Rear end shield of a servo motor, 8,000 a year, up to 117 °C. Datum: joint face with the housing; z rearward, y toward the connectors, angles from x toward y.

- Housing: 91 mm register, 5.5 deep; M4 threads on a 102 mm circle at 30, 150, 240 and 300°. Sealed.
- Bearing: 40 mm outside, z = −7 to 5, 250 N radial. It must slide but not turn; a 2 mm high wave spring behind it pushes with 75 N.
- Two connectors on the plane y = 49.15, at x = ±21.2, z = 18.5: 28 mm square, M3 screws on a 22.6 mm square, sealed, leads passing inward.
- Encoder: M3 points at (0, ±25.5), z = 24. The turning shaft, 13 mm thick behind the bearing, passes through the part to reach it.
- Earth lug: M4 at (14, −32.5), z = 13.5.
- Sockets rising from the winding to z = 9 at most: 7.4 × 19 mm at radius 33.2, 212°; 4 × 6 mm at radius 28.2, 0°.
- Cover at z = 35: 86.94 mm pilot, 5 long, screws at (±33.3, ±33.3).

So many posts, windows and bosses at different heights suit a die casting in A380. A slide forms the two 20 mm wire holes, which enter from the side through a flat pad.

A 3.5 mm web at z = 7 splits the part. In front, a hub with a 40.02 mm bore lets the bearing slide, and the web backs the spring. An O-ring groove, 42.6 mm across, squeezes a 1.5 mm cord by 13%, enough to hold the ring from turning. Behind the web lies the encoder chamber with its two posts and the earth boss.

The web has an 11 × 23 mm window for the large socket, about 2 mm clear all round, and a 9 × 11 mm one for the small socket.

The pad's M3 threads are blind, so no screw hole passes the seals. A 90.94 mm spigot with an O-ring groove centres the part on the housing, and an 87 mm seat takes the cover. Two notches in the rim let the cover be prised off.

The model, in FreeCAD:

```python
"""Rear shield."""

import math
import FreeCAD as App
import Part
from FreeCAD import Vector

FRAME = 98.3
HALF = FRAME / 2
HOUSING_END = 106
SHIELD_L = 35
STOCK = 0.5  # on the machined faces of the die castings
TIE_R, TIE_HOLE = 51, 4.5
REAR_TIES = [30, 150, 240, 300]
SPIGOT_D, SPIGOT_BORE, SPIGOT_L = 90.94, 85, 5
GROOVE_W = 2.2
GROOVE_DEPTH = 1.15
GROOVE_AT = 2.4
LEAD_IN = 0.5
POCKET_R = 36
GUSSET_T = 2.6
REAR_BEARING, REAR_BEARING_AT = (17, 24.4, 40, 12), 99
CREEP_GROOVE_D = 42.6  # a greased O-ring, squeezed 13%, stops the floating ring from turning and lets it slide
SPRING_AT, CREEP_RING_AT = REAR_BEARING_AT + REAR_BEARING[3], REAR_BEARING_AT + REAR_BEARING[3] / 2
SPRING_H = 2
SLEEVE_AT = 28.2
DRUM_R, DRUM_DRAFT = 48, 2.7
PAD_W, PAD_DRAFT = 74.5, 1.5
LUG_R, LUG_L = 4.2, 14
DRUM_RIBS, DRUM_RIB_AT, DRUM_RIB_R = (16, 164, 196, 344), 46.4, 2.6
WEB_AT, WEB_T, WEB_HOLE, REAR_HUB_D = SPRING_AT + SPRING_H - HOUSING_END, 3.5, 17, 47
REAR_BORE_D, CHAMBER_R, COVER_SEAT_D, COVER_SEAT_L = 40.02, 43.1, 87, 5.5
SHIELD_GUSSETS, POST_THREAD = (45, 90, 145, 270, 325), 6.2
PHASE_WINDOW, SWITCH_WINDOW = (11, 23), (9, 11)
POST_R, POST_D, POST_TOP = 25.5, 7, 24
EARTH_AT = (14, -32.5)
EARTH_BOSS_D = 9
EARTH_TOP = 13.5
PRY_W, PRY_H, PRY_R = 6, 1.5, 44.8
WIRE_HOLE, WIRE_HOLE_DRAFT = 20, 2.5
BASE_THREAD, TAP_RUN = 4.2, 0.8  # blind, so that no screw hole passes the seals
FRONT_POCKET, FRONT_POCKET_DEPTH = [(33.5, 33), (34.5, 34), (30, 39.5), (30, 47), (13, 47), (13, 45.3), (20.5, 42.5), (27.5, 38.3)], 7
REAR_POCKET, REAR_POCKET_DEPTH = [(29.5, 36.5), (29.5, 47), (14, 47), (14, 44.5), (22, 41.5)], 5
COVER_SCREW_AT = 33.3
COVER_BOSS_R = 4
COVER_PILOT_HOLE = 2.3
COVER_PILOT_DEPTH = 8
HEADER_R = 33.2
HEADER_ANGLE = 212
ELBOW_X, ELBOW_AT = 21.2, 124.5
BASE_SCREWS = 22.6

ORIGIN, X_AXIS, Z_AXIS = Vector(0, 0, 0), Vector(1, 0, 0), Vector(0, 0, 1)


def polar(r, angle):
    return r * math.cos(math.radians(angle)), r * math.sin(math.radians(angle))


def slope(angle):
    return math.tan(math.radians(angle))


def outline(corners, z=0, grow=0):
    """A closed wire at height z through (x, y) corners, its sides moved out by grow; a third number rounds that corner."""
    anticlockwise = sum(a[0] * b[1] - b[0] * a[1] for a, b in zip(corners, [*corners[1:], corners[0]])) > 0
    if not anticlockwise:
        corners = corners[::-1]
    path = []
    for i, corner in enumerate(corners):
        before, after = corners[i - 1], corners[(i + 1) % len(corners)]
        a = Vector(corner[0] - before[0], corner[1] - before[1], 0).normalize()
        b = Vector(after[0] - corner[0], after[1] - corner[1], 0).normalize()
        turn, k = a.cross(b).z, 1 + a.dot(b)
        p = Vector(corner[0], corner[1], z) + Vector(a.y + b.y, -a.x - b.x, 0) * (grow / k)
        if len(corner) == 3:
            radius = corner[2] + math.copysign(grow, turn)
            tangent = radius * abs(turn) / k
            middle = p + (b - a).normalize() * (radius * (1 / math.sqrt(k / 2) - 1))
            path.append((p - a * tangent, middle, p + b * tangent))
        else:
            path.append((p,))
    edges = []
    for here, there in zip(path, path[1:] + path[:1]):
        if len(here) == 3:
            edges.append(Part.Arc(*here).toShape())
        edges.append(Part.LineSegment(here[-1], there[0]).toShape())
    return Part.Wire(edges)


def spun(corners):
    """A half section through (radius, z) corners, revolved about z."""
    section = Part.Face(outline(corners).rotated(ORIGIN, X_AXIS, 90))
    return section.revolve(ORIGIN, Z_AXIS, 360)


def drafted(corners, z, height, taper):
    """A prism from z that narrows by the taper along its height."""
    return Part.makeLoft([outline(corners, z), outline(corners, z + height, -abs(height) * slope(taper))], True, True)


def drafted_pin(spot, r, z, height, taper):
    return Part.makeCone(r, r - height * slope(taper), height, Vector(*spot, z))


def rectangle(x, length, width, *radius):
    """Corners of a rectangle centred on (x, 0)."""
    return [(x + i * length / 2, j * width / 2, *radius) for i, j in ((1, 1), (-1, 1), (-1, -1), (1, -1))]


def slot(x, length, r, z):
    """A slot along x, centred on (x, 0), with its end centres length apart."""
    low, high = x - length / 2, x + length / 2
    return Part.Wire([
        Part.LineSegment(Vector(low, -r, z), Vector(high, -r, z)).toShape(),
        Part.Arc(Vector(high, -r, z), Vector(high + r, 0, z), Vector(high, r, z)).toShape(),
        Part.LineSegment(Vector(high, r, z), Vector(low, r, z)).toShape(),
        Part.Arc(Vector(low, r, z), Vector(low - r, 0, z), Vector(low, -r, z)).toShape(),
    ])


def drill_point(d, z, angle=140):
    return z + d / 2 / slope(angle / 2)


def spigot_line(d, root, way):
    """The outside of a spigot from its root, with the O-ring's groove and a lead-in."""
    r, low = d / 2, d / 2 - GROOVE_DEPTH
    steps = [(r, 0), (r, GROOVE_AT - GROOVE_W / 2), (low, GROOVE_AT - GROOVE_W / 2), (low, GROOVE_AT + GROOVE_W / 2),
             (r, GROOVE_AT + GROOVE_W / 2), (r, SPIGOT_L - LEAD_IN), (r - LEAD_IN, SPIGOT_L)]
    return [(radius, root + way * along) for radius, along in steps]


def tapped_hole(m, core, thread, drilled):
    """A blind tapped hole that runs toward +z, the thread at its major diameter."""
    return spun([(0, 0), (m / 2, 0), (m / 2, thread), (core / 2, thread), (core / 2, drilled), (0, drill_point(core, drilled))])


COVER_SCREWS = [(x * COVER_SCREW_AT, y * COVER_SCREW_AT) for x in (1, -1) for y in (1, -1)]
POSTS = [(0, POST_R), (0, -POST_R)]
BASE_HOLES = [(x * BASE_SCREWS / 2, y * BASE_SCREWS / 2) for x in (1, -1) for y in (1, -1)]
PAD = Vector(0, HALF, ELBOW_AT - HOUSING_END)


def wire_core(x):
    """The tapered core that forms a wire hole in the connector pad."""
    r = WIRE_HOLE / 2 + 2 * slope(WIRE_HOLE_DRAFT)
    return Part.makeCone(r, r - 26 * slope(WIRE_HOLE_DRAFT), 26, PAD + Vector(x, 2, 0), Vector(0, -1, 0))


def shield_casting():
    back, end, nose, floor = -STOCK, SHIELD_L + STOCK, -SPIGOT_L - STOCK, WEB_AT + WEB_T
    hub_end, seat = REAR_BEARING_AT - HOUSING_END, REAR_BORE_D / 2
    casting = spun([(0, nose), (SPIGOT_D / 2 + 0.4, nose), (SPIGOT_D / 2 + 0.7, back, 0.6), (DRUM_R, back),
                    (DRUM_R - (end - back) * slope(DRUM_DRAFT), end), (0, end)])

    # connector pad, screw lugs, cover bosses and ribs
    sections = ((back, PAD_W / 2, HALF + STOCK + 0.3), (end, PAD_W / 2 - (end - back) * slope(PAD_DRAFT), HALF + STOCK - 0.2))
    pad = Part.makeLoft([outline([(-side, 20), (side, 20), (side, top), (-side, top)], z) for z, side, top in sections], True, True)
    lug = Part.makeLoft([slot(TIE_R - 3, 6, LUG_R, back),
                         slot(TIE_R - 3, 6, LUG_R - (LUG_L - back) * slope(1.3), LUG_L)], True, True)
    lugs = [lug.rotated(ORIGIN, Z_AXIS, angle) for angle in REAR_TIES]
    bosses = [drafted_pin(spot, COVER_BOSS_R + 0.6, back, end - back, 1) for spot in COVER_SCREWS if spot[1] < 0]
    ribs = [drafted_pin(polar(DRUM_RIB_AT, angle), DRUM_RIB_R, back, end - back, 1) for angle in DRUM_RIBS]
    casting = casting.fuse(pad).fuse(lugs).fuse(bosses + ribs).removeSplitter()

    # encoder chamber with its posts and the earth boss
    casting = casting.cut(spun([(0, floor), (CHAMBER_R - 1, floor, 1.5), (CHAMBER_R, end), (0, end)]))
    pins = []
    for spots, d, top in ((POSTS, POST_D + 1.8, POST_TOP), ([EARTH_AT], EARTH_BOSS_D + 0.4, EARTH_TOP)):
        pins += [drafted_pin(spot, d / 2, floor - 0.5, top + STOCK - floor + 0.5, 3) for spot in spots]
    casting = casting.fuse(pins).removeSplitter()

    # two notches to prise the cover off
    notch = drafted(rectangle(PRY_R + 2, 4, PRY_W, 0.8), SHIELD_L - PRY_H, PRY_H + STOCK, -3)
    casting = casting.cut([notch, notch.rotated(ORIGIN, Z_AXIS, 180)])

    # room behind the stator, bearing hub, gussets, and a window for each socket
    casting = casting.cut(spun([(0, nose), (SPIGOT_BORE / 2, nose), (SPIGOT_BORE / 2 - 0.6, WEB_AT, 1.5), (0, WEB_AT)]))
    hub = spun([(seat - 0.25, hub_end), (REAR_HUB_D / 2, hub_end), (REAR_HUB_D / 2 + 0.6, WEB_AT, 1), (REAR_HUB_D / 2 + 2, WEB_AT),
                (REAR_HUB_D / 2 + 2, WEB_AT + 1), (0, WEB_AT + 1), (0, WEB_AT - STOCK), (seat - 0.85, WEB_AT - STOCK, 0.8)])
    casting = casting.fuse(hub).removeSplitter()
    gusset = drafted(rectangle((REAR_HUB_D + SPIGOT_BORE) / 4, (SPIGOT_BORE - REAR_HUB_D) / 2 + 2, GUSSET_T + 0.6),
                     WEB_AT + 0.5, -WEB_AT - 0.5, 3)
    casting = casting.fuse([gusset.rotated(ORIGIN, Z_AXIS, angle) for angle in SHIELD_GUSSETS]).removeSplitter()
    phase_window = drafted(rectangle(HEADER_R, *PHASE_WINDOW, 2), WEB_AT - 1, WEB_T + 1.5, -4)
    casting = casting.cut([
        drafted_pin((0, 0), WEB_HOLE / 2, WEB_AT - 1, WEB_T + 1.5, -4),
        phase_window.rotated(ORIGIN, Z_AXIS, HEADER_ANGLE),
        drafted(rectangle(SLEEVE_AT + 2, *SWITCH_WINDOW, 2), WEB_AT - 1, WEB_T + 1.5, -4),
    ])

    # wire holes, and pockets that core out the pad's corners
    for side in (1, -1):
        casting = casting.cut(wire_core(side * ELBOW_X))
        for corners, z, depth in ((FRONT_POCKET, back, FRONT_POCKET_DEPTH), (REAR_POCKET, end, -REAR_POCKET_DEPTH)):
            casting = casting.cut(drafted([(side * x, y, 0.6) for x, y in corners], z + depth, -depth, -3))
    return casting


hub_end, seat, cover = REAR_BEARING_AT - HOUSING_END, REAR_BORE_D / 2, COVER_SEAT_D / 2
pilot_hole = spun([(0, 0), (COVER_PILOT_HOLE / 2, 0), (COVER_PILOT_HOLE / 2, COVER_PILOT_DEPTH),
                   (0, drill_point(COVER_PILOT_HOLE, COVER_PILOT_DEPTH))]).rotated(ORIGIN, X_AXIS, 180)
base_hole = tapped_hole(3, 2.5, BASE_THREAD, BASE_THREAD + TAP_RUN).rotated(ORIGIN, X_AXIS, 90)
post_hole = tapped_hole(3, 2.5, POST_THREAD, POST_THREAD + TAP_RUN).rotated(ORIGIN, X_AXIS, 180)

shield = shield_casting()

# joint face, spigot and bearing seat
shield = shield.cut(spun([(FRAME, 0), *spigot_line(SPIGOT_D, 0, -1), (POCKET_R, -SPIGOT_L), (POCKET_R, -10), (FRAME, -10)]))
shield = shield.cut(spun([(0, hub_end), (seat + LEAD_IN, hub_end), (seat, hub_end + LEAD_IN), (seat, WEB_AT), (0, WEB_AT)]))
shield = shield.cut(Part.makeCylinder(CREEP_GROOVE_D / 2, GROOVE_W, Vector(0, 0, CREEP_RING_AT - HOUSING_END - GROOVE_W / 2)))

# cover face and seat, post tops and pad
shield = shield.cut(spun([(0, SHIELD_L - COVER_SEAT_L), (cover, SHIELD_L - COVER_SEAT_L), (cover, SHIELD_L - 2 * LEAD_IN),
                          (cover + LEAD_IN, SHIELD_L), (FRAME, SHIELD_L), (FRAME, SHIELD_L + 5), (0, SHIELD_L + 5)]))
tops = [Vector(*spot, POST_TOP) for spot in POSTS] + [Vector(*EARTH_AT, EARTH_TOP)]
shield = shield.cut([Part.makeCylinder(EARTH_BOSS_D / 2 + 0.5, 1, top) for top in tops])
shield = shield.cut(Part.makeBox(2 * FRAME, 10, 2 * FRAME, Vector(-FRAME, HALF, -FRAME)))
shield = shield.cut([Part.makeCylinder(TIE_HOLE / 2, SHIELD_L + 20, Vector(*polar(TIE_R, angle), -10)) for angle in REAR_TIES])
shield = shield.cut([pilot_hole.translated(Vector(*spot, SHIELD_L)) for spot in COVER_SCREWS])

# M3 in the posts and the pad, M4 in the earth boss
shield = shield.cut([post_hole.translated(Vector(*spot, POST_TOP)) for spot in POSTS])
shield = shield.cut(Part.makeCylinder(2, EARTH_TOP - WEB_AT + 1, Vector(*EARTH_AT, WEB_AT - 1)))
shield = shield.cut([base_hole.translated(PAD + Vector(elbow + x, 0, z)) for elbow in (ELBOW_X, -ELBOW_X) for x, z in BASE_HOLES])

result = shield.removeSplitter()
Part.show(result)
```
